- Holds a round sensor in an outer wall of a robotic mower, facing outward. Two stand in the bumper and two in the floor; one plug must fit all four.
- Sensor: 16.06 mm across and 15 long, its front edge chamfered by 1 mm; the cable leaves at the back.
- Wall: 3 mm thick with a 22 mm hole; flat in the floor, curved to a radius of about 680 mm in the bumper.
- The sensor goes in from inside, and a knock or a water jet from outside must not push it through.
- The sensor's face should sit within 1 mm of the outside, behind some protection. Keep the housing's vibration off it.
- Splash, mud, 8,000 a year.

Sealing, holding and damping in one piece asks for a rubbery material, and 8,000 a year for quick moulding: TPE.

The plug's body is 22.5 mm across, 0.5 over the hole, and its bore 15.6, about 0.5 under the sensor. Both fits squeeze, so the plug seals and grips without glue. The bore holds the sensor over some 9 mm of its length, which keeps it pointing straight.

A flange, 25.5 across and 2 thick, lies against the inside of the wall. It sets the depth and keeps the plug from slipping out through the hole. Against a knock or a jet from outside only the squeeze holds, which is to be tested. The flange sits 3.2 mm behind the plug's front, which leaves a little room for the curved wall.

In front, a thin lip stands 0.7 mm ahead of the sensor's face, so a scrape meets rubber first. The bore has no stop for the sensor, so it is pushed in against a gauge that reaches 0.7 mm into the lip from outside. All features are round, so the mould needs no slides; it parts at the flange.

The part in CadQuery (millimetres):

```python
"""Sensor plug."""

import cadquery as cq

SONAR_D = 16
CORNER_D = 22
PLUG_SEAT = 3.3


r, bore = CORNER_D / 2 + 0.25, SONAR_D / 2 - 0.2

# The profile (r, z), turned about z.
plug = (
    cq.Workplane("XZ")
    .polyline([
        (bore, -0.1),
        (bore + 1.1, -0.1),
        (bore + 1.3, -0.8),
        (r, -0.8),
        (r, -PLUG_SEAT),
        (r + 1.5, -PLUG_SEAT),
        (r + 1.5, -PLUG_SEAT - 2),
        (bore + 2, -PLUG_SEAT - 2),
        (bore + 1.8, -11),
        (bore, -11),
    ])
    .close()
    .revolve(360, (0, 0, 0), (0, 1, 0))
)

result = plug
```
